This plate is the base of a 43 kg indoor robot, 200 a year, and everything bolts to it. Points are x/y in mm from the axle's midpoint, y rearward: casters, M5 on 46 mm squares at ±122/−164 and ±112/180; wheel guides at x ±126.5, M5 at ±12 and 4 mm dowels, all at y ±71, with M6 stops at y 38; M6 post bolts at ±96/−118, ±96/−40, ±96/128; M4 at ±69/−213, ±69/−163, ±132/−132, ±141/−132, ±98/154, ±98/163, ±162/±100, 0/−230, 0/214, ±33/−85, ±28/240; M5 at ±20/196, ±18/172, 0/−108, ±15/264; 12 mm sensors at ±88/−216, ±192/±104, ±98/230; 16 mm grommets at ±22/−128. Tyres 139 x 45 at x ±180, axle blocks (x 106 to 147, y ±25) and their leads, inward to x 75, move up and down through its level.

Nearly every neighbour is screwed on from one side, so the plate itself has to hold the threads. I take 6 mm S235: an M5 screw gets up to 6 mm of thread, more than its own diameter, without nuts. Laser cutting suits a flat part with this many holes. The threads are tapped afterwards, and the four dowel holes are reamed because they set the wheels' alignment.

The outline follows the moving parts. Beside each tyre the edge stands at x = 150, which leaves 7.5 mm to the rubber. A notch to y = ±28 clears the axle block by 3 mm and narrows inward to x = 74 for the lead. Ahead of and behind each tyre a wing reaches out to x = 204 to carry the outboard sensors.

Two windows, 104 x 230 and 104 x 56 mm, take out steel where nothing is fixed. The bridge between them keeps the screw at 0/−108. The outline's corners have a 3 mm radius, the windows' 15 mm.

The model, in CadQuery:

```python
"""Chassis plate."""

import cadquery as cq


def pair(x, y):
    return [(x, y), (-x, y)]


def grid(x, y, wide, long):
    return [(x + i * wide / 2, y + j * long / 2) for j in (-1, 1) for i in (1, -1)]


CLEARANCE = {2.2: 2.6, 3: 3.4, 4: 4.5, 5: 5.5, 6: 6.6, 8: 9}
PANEL_SCREWS = pair(28, 240)
CHASSIS_Z = 70
CHASSIS_T = 6
CHASSIS_TOP = CHASSIS_Z + CHASSIS_T
POSTS = pair(96, -118) + pair(96, -40) + pair(96, 128)
AXLE_SHOULDER = 146.5
CASTERS = pair(122, -164) + pair(112, 180)
CASTER_PITCH = 46
CASTER_SCREWS = [p for x, y in CASTERS for p in grid(x, y, CASTER_PITCH, CASTER_PITCH)]
BLOCK_W = 40
GUIDE_X = AXLE_SHOULDER - BLOCK_W / 2
GUIDE_FOOT_Y = 71
DOWEL_D = 4
GUIDE_HOLES = grid(0, 0, 24, 2 * GUIDE_FOOT_Y)
DROOP_STOP_Y = 38
LOCK_SCREWS = pair(20, 196)
DRAWER_GUIDES = pair(18, 172)
DRAWER_NOSE = (0, -108)
DRIVER_Y = -188
DRIVER_HOLES = grid(0, 0, 138, 50)
DOME_PEGS = pair(178, -132)
DOME_SCREWS = pair(98, 200)
DOME_BRACKET_HOLES = [(-46, 0), (-37, 0)]
SKIRT_SCREWS = grid(0, 0, 324, 200) + [(0, -230), (0, 214)]
CLIFFS = {"front": (88, -216), "fore": (192, -104), "aft": (192, 104), "rear": (98, 230)}  # on each side: ahead of the casters, outboard before and behind the tyre, and behind the casters
CLIFF_SENSORS = [p for place in CLIFFS.values() for p in pair(*place)]
CLIFF_HOLE = 12.5
CONTACT_BLOCK_Y = 264
CONTACT_BLOCK_SCREWS = pair(15, CONTACT_BLOCK_Y)
MOTOR_LEAD_X = 22
LEAD_PORT_Y = -128
CLIP_Y = -85
CLIP_REACH = 11
LEAD_PORTS = pair(MOTOR_LEAD_X, LEAD_PORT_Y)
CLIP_SCREWS = pair(MOTOR_LEAD_X + CLIP_REACH, CLIP_Y)
GROMMET_HOLE = 16


def mirrored(half):
    """An outline from its half on +x."""
    return half + [(-x, y) for x, y in reversed(half)]


GUIDES, DROOP_STOPS, DOWELS = pair(GUIDE_X, 0), pair(GUIDE_X, DROOP_STOP_Y), grid(0, 0, 2 * GUIDE_X, 2 * GUIDE_FOOT_Y)
GUIDE_SCREWS = [(x + dx, y + dy) for x, y in GUIDES for dx, dy in GUIDE_HOLES]
DRIVER_SCREWS = [(x, DRIVER_Y + y) for x, y in DRIVER_HOLES]
DOME_BRACKETS = [cq.Location((x, y, CHASSIS_TOP), (0, 0, 1), turn) for (x, y), turn in zip(DOME_PEGS + DOME_SCREWS, (0, 180, 90, 90))]
DOME_BRACKET_SCREWS = [(place * cq.Location((x, y, 0))).toTuple()[0][:2] for place in DOME_BRACKETS for x, y in DOME_BRACKET_HOLES]

wing = [(154, 124), (174, 116), (204, 116), (204, 92), (150, 84), (150, 28), (103, 28), (74, 12)]  # round the tyre and the axle block
outline = mirrored([(60, -240), (102, -228), (154, -196), *[(x, -y) for x, y in wing], *wing[::-1], (154, 190), (140, 214), (108, 241), (88, 241), (76, 222), (46, 228), (46, 264), (24, 271)])
plate = cq.Workplane("XY").polyline(outline).close().extrude(CHASSIS_T).edges("|Z").fillet(3)

for y, long in ((40, 230), (DRIVER_Y, 56)):
    plate = plate.cut(cq.Workplane("XY").center(0, y).rect(104, long).extrude(CHASSIS_T).edges("|Z").fillet(15))

for d, places in ((4, DRIVER_SCREWS + DOME_BRACKET_SCREWS + SKIRT_SCREWS + CLIP_SCREWS + PANEL_SCREWS), (DOWEL_D, DOWELS), (6, DROOP_STOPS), (CLEARANCE[6], POSTS),
                  (5, CASTER_SCREWS + GUIDE_SCREWS + LOCK_SCREWS + DRAWER_GUIDES + [DRAWER_NOSE] + CONTACT_BLOCK_SCREWS), (CLIFF_HOLE, CLIFF_SENSORS), (GROMMET_HOLE, LEAD_PORTS)):
    plate = plate.cut(cq.Workplane("XY").pushPoints(places).circle(d / 2).extrude(CHASSIS_T))

result = plate
```
